The weapon motor of a small combat robot hangs on a plastic cross wall, with its shaft parallel to that wall. This bracket joins them. 200 a year.

Datum: motor axis and motor face; the shaft points outward.
- Motor: 28 mm diameter, 38 mm long, four M3 threads 6 mm deep on a 19 mm circle, 3.175 mm shaft.
- Wall: its groove, 8.3 × 44.3 mm, has its floor 17.9 mm ahead of the axis. It is centred 1 mm behind the motor face and holds a 0.5 mm shim. Two 4.5 mm holes, 17 mm above and below the axis, pass through 9.5 mm of wall.
- Pulley: begins 4 mm outward of the motor face.
- Another motor, 24.4 mm in diameter, lies parallel, 29.6 mm behind the axis.
- Covers: 25.4 mm above and below.
- Load: 18 N belt pull plus pretension, 0.13 N m, hard shocks, a hot motor.

A hot motor and steady belt tension would make plastic creep, so this is 6061-T6, milled from flat bar.

The plate is 8 mm thick to fit the groove. A seat of 28.1 mm, 5 mm deep, surrounds the motor's front end and takes shocks off its screws. It leaves a 3 mm web, whose outer side stays 1 mm clear of the pulley. The M3 heads are countersunk into that web for the same reason.

The foot is 44 mm high, as wide a stance as the groove allows. From there the outline narrows to a 16 mm radius round the motor. That leaves 1.95 mm of wall at the seat and 1.4 mm to the motor behind.

Two M4 threads enter the foot 17 mm from the axis. There the drilled hole leaves 2 mm of metal to the seat, so the thread can be 11.2 mm deep.

CAD program (CadQuery, mm):

```python
"""Motor mount. The belt's side on z = 0, the motor's seat above; its foot is the -x edge."""

import math
import cadquery as cq

WALL_T = 11
FRONT_X = -57
AXLE_X = -96
LEAD_IN = 0.4
BELT_PITCH = 3
BELT_TEETH = 67
BIG_TEETH, SMALL_TEETH = 30, 15
BIG_R, SMALL_R = (n * BELT_PITCH / (2 * math.pi) for n in (BIG_TEETH, SMALL_TEETH))
BELT_SPAN = BELT_PITCH * BELT_TEETH - math.pi * (BIG_R + SMALL_R)
CENTRES = (BELT_SPAN + math.sqrt(BELT_SPAN**2 - 8 * (BIG_R - SMALL_R) ** 2)) / 4
MOTOR_X = AXLE_X + CENTRES
MOTOR_D = 28
MOTOR_PCD = 19
MOTOR_SCREW = (3, 8, 6.72, 0.5)  # ISO 10642 M3 x 8
MOUNT_T, MOUNT_WEB, MOUNT_H, MOUNT_R, MOUNT_SHOULDER = 8, 3, 44, 16, -3
MOUNT_SEAT, MOUNT_BORE, MOUNT_CLEAR, MOUNT_CORNER = MOTOR_D + 0.1, 10, 3.4, 2
MOUNT_GROOVE = 1
MOUNT_SCREW = (4, 20, 7.6, 0.7)
MOUNT_SCREW_Z = 17
MOUNT_THREAD_DEPTH, MOUNT_DRILL, MOUNT_DRILL_DEPTH = 11.2, 3.3, 12.5
MOUNT_FOOT = FRONT_X + WALL_T - MOUNT_GROOVE - MOTOR_X


def drilled(d, depth, drill, drill_depth, point=140):
    """A blind hole along +x from the foot that ends in the drill's point."""
    tip = drill_depth + drill / 2 / math.tan(math.radians(point / 2))
    return (
        cq.Workplane("XY", origin=(MOUNT_FOOT, MOUNT_SCREW_Z, MOUNT_T / 2))
        .polyline([(0, 0), (0, d / 2), (depth, d / 2), (depth, drill / 2), (drill_depth, drill / 2), (tip, 0)])
        .close()
        .revolve(360, (0, 0, 0), (1, 0, 0))
    )


def mount_outline():
    reach = math.hypot(MOUNT_SHOULDER, MOUNT_H / 2)
    touch = math.atan2(MOUNT_H / 2, MOUNT_SHOULDER) - math.acos(MOUNT_R / reach)
    x, y = MOUNT_R * math.cos(touch), MOUNT_R * math.sin(touch)
    return (
        cq.Workplane("XY")
        .polyline([
            (x, y),
            (MOUNT_SHOULDER, MOUNT_H / 2),
            (MOUNT_FOOT, MOUNT_H / 2),
            (MOUNT_FOOT, -MOUNT_H / 2),
            (MOUNT_SHOULDER, -MOUNT_H / 2),
            (x, -y),
        ])
        .threePointArc((MOUNT_R, 0), (x, y))
        .close()
    )


mount = mount_outline().extrude(MOUNT_T)
mount = mount.edges("|Z").edges("<<X[1]").fillet(MOUNT_CORNER)
mount = mount.edges("|Z").edges("<X").chamfer(LEAD_IN)

# The motor's seat, with its lead-in
mount = (
    mount.faces(">Z")
    .workplane(origin=(0, 0, 0))
    .cboreHole(MOUNT_BORE, MOUNT_SEAT, MOUNT_T - MOUNT_WEB)
)
mount = mount.faces(">Z").edges(cq.selectors.RadiusNthSelector(1)).chamfer(LEAD_IN)

# The motor's screws, from the belt's side
mount = (
    mount.faces("<Z")
    .workplane(origin=(0, 0, 0))
    .polarArray(MOTOR_PCD / 2, 45, 360, 4)
    .cskHole(MOUNT_CLEAR, MOTOR_SCREW[2], 90)
)

# The threaded holes in the foot
thread = drilled(MOUNT_SCREW[0], MOUNT_THREAD_DEPTH, MOUNT_DRILL, MOUNT_DRILL_DEPTH)
mount = mount.cut(thread).cut(thread.mirror("XZ"))

result = mount
```
